A robot's controls sit on its top, a 3 mm formed plastic cap that would flex and wear under them, and this piece backs them up from outside. From its centre, x right and y up, a stop button is at (−62, −29), a battery isolator with a 72 mm handle at (55, 14), and a start button at (−35, 41) mm, all with M22 stems 16 mm long that clamp cap and piece together; an antenna with an 8 mm stem is at (−12, −22). The cap's flat top ends at x = −102 and y = −88 mm, and a raised charging block has a slanting edge from (80, 76) to (140, 16) mm. People hit the stop button hard. The need is 400 a year.

The plate spreads the controls' clamping force and hand loads over the thin cap. It is flat, so I laser-cut it from 2 mm 5052. With the cap that makes a 5 mm stack, which leaves 11 mm of the 16 mm stems for the parts screwed on from below.

At 190 × 140 mm it reaches under the whole isolator handle, which ends 4 mm inside the right edge, and stays on the cap's flat top.

The corners have a radius of 30 mm. The upper right one needs it: a square corner would run 6 mm into the charging block, and the round one stays 6 mm away from it.

The three controls have 22.5 mm holes and the antenna 8.5 mm. There are no fixing screws, because the controls themselves clamp the plate.

The stop button's red head needs a yellow ground behind it (ISO 13850), and the bare aluminium gives none. So I have a yellow adhesive disc of 60 mm with a 22.5 mm hole stuck round its hole before the button goes in; it ends 3 mm inside the plate's left edge.

The part in build123d (millimetres):

```python
"""Console plate. The origin is the middle of the cap's flat top; the plate's centre, from which the brief measures, lies at CONSOLE_AT."""

from functools import cache
from build123d import *

CONSOLE, CONSOLE_AT, CONSOLE_T = (190, 140), (-230, -166), 2
STOP_AT = (-292, -195)  # a yellow adhesive disc of 60 mm is stuck round this hole, under the button
ISOLATOR_AT = (-175, -152)
START_AT = (-265, -125)
PANEL_HOLE = 22.5
PADDLE_AT = (-242, -188)
UP = (0, 0, 1)
ON_BASE = (Align.CENTER, Align.CENTER, Align.MIN)
CLEAR = {3: 3.4, 4: 4.5, 5: 5.5, 6: 6.6, 8: 8.5, 12: 13}


def outline(corners, plane=Plane.XY):
    """A sketch through corners (x, y), or (x, y, radius) where they are round."""
    with BuildSketch(plane) as sketch:
        with BuildLine():
            Polyline(*[corner[:2] for corner in corners], close=True)
        make_face()
        for x, y, radius in (corner for corner in corners if len(corner) == 3):
            fillet(sketch.vertices().sort_by_distance((x, y, 0))[0], radius)
    return sketch.sketch


def slab(corners, z0, z1, mode=Mode.ADD):
    extrude(outline(corners, Plane.XY.offset(z0)), z1 - z0, dir=UP, mode=mode)


def rectangle(x0, x1, y0, y1, *radius):
    return [(x0, y0, *radius), (x1, y0, *radius), (x1, y1, *radius), (x0, y1, *radius)]


def centred(size, at=(0, 0), *radius):
    return rectangle(at[0] - size[0] / 2, at[0] + size[0] / 2, at[1] - size[1] / 2, at[1] + size[1] / 2, *radius)


def level(points, z):
    return [(x, y, z) for x, y in points]


def facing(point, way):
    return Plane(point, z_dir=way).location


def rods(d, length, points, way=UP, mode=Mode.ADD):
    with Locations(*[facing(point, way) for point in points]):
        Cylinder(d / 2, length, align=ON_BASE, mode=mode)


def holes(d, depth, points, way=UP):
    rods(d, depth, points, way, Mode.SUBTRACT)


CONSOLE_HOLES = [STOP_AT, ISOLATOR_AT, START_AT]


@cache
def make_console_plate():
    with BuildPart() as plate:
        slab(centred(CONSOLE, CONSOLE_AT, 30), 0, CONSOLE_T)
        holes(PANEL_HOLE, CONSOLE_T, level(CONSOLE_HOLES, 0))
        holes(CLEAR[8], CONSOLE_T, level([PADDLE_AT], 0))
    return plate.part


result = make_console_plate()
```
